Between a servo's motor and the rest of its train we need a reduction gear that turns freely on a fixed 1.056 mm steel pin. Heights are from the washer that it stands on.

- Input: a 10-tooth pinion, module 0.15, 20°, shift +0.45, axis 4.125 mm away, teeth from below the washer's face up to 0.54 mm.
- Output: a 45-tooth wheel, same module and angle, shift -0.45, axis 4.275 mm away on the same side, from 0.69 to 1.24 mm.
- Above: another gear's face at 1.39 mm.
- Around: a round room of 7.1 mm.

The input brings 3.35 mN·m at up to 46,000 rpm; the output passes on 14 mN·m. Both mating gears have teeth thinned by 0.015 mm. The gear is dropped on the pin with its output end first, and runs greased. Hobs in our shop start at module 0.3. Yearly need: 5,000.

Both centre distances fix the teeth. 4.125 mm at module 0.15 is 55 teeth in all, so the input wheel has 45; 4.275 mm is 57, so the output pinion has 12. Their shifts, -0.45 and +0.45, mirror the mating gears, and the positive one keeps the small pinion free of undercut.

The two toothings sit face to face, since only 0.15 mm of height parts the neighbours. A cutter would have no run-out there, and the module is below our hobs anyway. Metal injection moulding in 16MnCr5 makes both in one piece, which is then sized in the bore and case-hardened.

The wheel is 0.5 mm thick and the pinion 0.81 mm, 1.31 mm in all, with 0.08 mm of end play in the 1.39 mm. At 6.9 mm across, the wheel clears its room.

The bore is 1.07 mm, 0.014 over the pin, and leaves 0.245 mm under the pinion's roots. A 0.05 mm lead-in at the pinion end finds the pin.

The part in CadQuery (millimetres):

```python
"""Gear 1: the pinion's free face is at Z = 0, and the wheel's underside, which stands on the washer, at Z = -1.31."""

import math
import cadquery as cq

FINE_LEAD_IN = 0.1


class Gear:
    def __init__(self, module, angle, teeth, shift, depth, wide, stub, thin):
        self.module, self.angle, self.teeth, self.shift = module, angle, teeth, shift
        self.depth, self.wide, self.stub, self.thin = depth, wide, stub, thin


HOBBED, MOULDED = 0.005, 0.015
WHEELS = {
    1: Gear(0.15, 20, 45, -0.45, 10.1, 0.5, 0, MOULDED), 2: Gear(0.15, 20, 45, -0.45, 9.4, 0.55, 0, MOULDED),
    3: Gear(0.15, 25, 44, -0.35, 8.2, 1.05, 0, MOULDED), 4: Gear(0.3, 25, 22, -0.45, 5.95, 2.1, 0, HOBBED),
}
PINIONS = {
    1: Gear(0.15, 20, 12, 0.45, 9.29, 0.81, 0.015, MOULDED), 2: Gear(0.15, 25, 13, 0.35, 8.1, 1.3, 0.015, MOULDED),
    3: Gear(0.3, 25, 8, 0.45, 5.85, 2.35, 0.04, HOBBED), 4: Gear(0.3, 25, 10, 0.5, 2.55, 3.4, 0.03, HOBBED),
}
FINE_PIN_D, STOUT_PIN_D = 1.05, 1.2
GEAR_PIN_D = {1: FINE_PIN_D, 2: FINE_PIN_D, 3: FINE_PIN_D, 4: STOUT_PIN_D}
PIN_OVER = 0.006
PIN_PLAY = {1: 0.014, 2: 0.014, 3: 0.008, 4: 0.008}
GEAR_BORE = {stage: pin_d + PIN_OVER + PIN_PLAY[stage] for stage, pin_d in GEAR_PIN_D.items()}


def level(depth):
    return cq.Workplane("XY", origin=(0, 0, -depth))


def polar(r, angle):
    return r * math.cos(math.radians(angle)), r * math.sin(math.radians(angle))


def tip_r(g):
    return g.module * (g.teeth / 2 + 1 + g.shift) - g.stub


def root_r(g):
    return g.module * (g.teeth / 2 - 1.25 + g.shift)


def base_r(g):
    return g.module * g.teeth / 2 * math.cos(math.radians(g.angle))


def half_tooth(g, r):
    """Half of the angle that an involute tooth takes at radius r."""
    rack, here = math.radians(g.angle), math.acos(min(base_r(g) / r, 1))
    thick = g.module * (math.pi / 2 + 2 * g.shift * math.tan(rack)) - g.thin
    return math.degrees(thick / (g.module * g.teeth) + math.tan(rack) - rack - math.tan(here) + here)


def foot_r(g):
    """The radius at which the flank runs smoothly into a round root."""
    low, high = root_r(g), root_r(g) + g.module
    while high - low > 1e-6:
        r = (low + high) / 2
        gap = math.radians(180 / g.teeth - half_tooth(g, r))
        slope = gap + math.acos(min(base_r(g) / r, 1))
        floor = r * math.cos(gap) - r * math.sin(gap) * (1 - math.sin(slope)) / math.cos(slope)
        low, high = (r, high) if floor < root_r(g) else (low, r)
    return low


def teeth_outline(plane, g):
    """Involute teeth with a round root; a flank is one arc on fine wheels, and two on the others."""
    top, foot, pitch, steps = tip_r(g), foot_r(g), 360 / g.teeth, 2 if g.teeth > 30 else 4
    radii = [foot + (top - foot) * (k / steps) ** 1.2 for k in range(steps + 1)]
    outline = plane.moveTo(*polar(foot, -half_tooth(g, foot)))
    for at in (k * pitch for k in range(g.teeth)):
        rising, falling = ([polar(r, at + side * half_tooth(g, r)) for r in radii] for side in (-1, 1))
        for k in range(0, steps, 2):
            outline = outline.threePointArc(rising[k + 1], rising[k + 2])
        outline = outline.threePointArc(polar(top, at), falling[-1])
        for k in range(steps, 0, -2):
            outline = outline.threePointArc(falling[k - 1], falling[k - 2])
        outline = outline.threePointArc(
            polar(root_r(g), at + pitch / 2), polar(foot, at + pitch - half_tooth(g, foot))
        )
    return outline.close()


stage = 1
bore_stock = 0

pinion, wheel, d = PINIONS[stage], WHEELS[stage], GEAR_BORE[stage] - 2 * bore_stock

result = (
    teeth_outline(level(0), pinion).extrude(-pinion.wide)
    .union(teeth_outline(level(pinion.wide), wheel).extrude(-wheel.wide))
    .faces(">Z").workplane(origin=(0, 0, 0))
    .cskHole(d, d + FINE_LEAD_IN, 90)
)
```
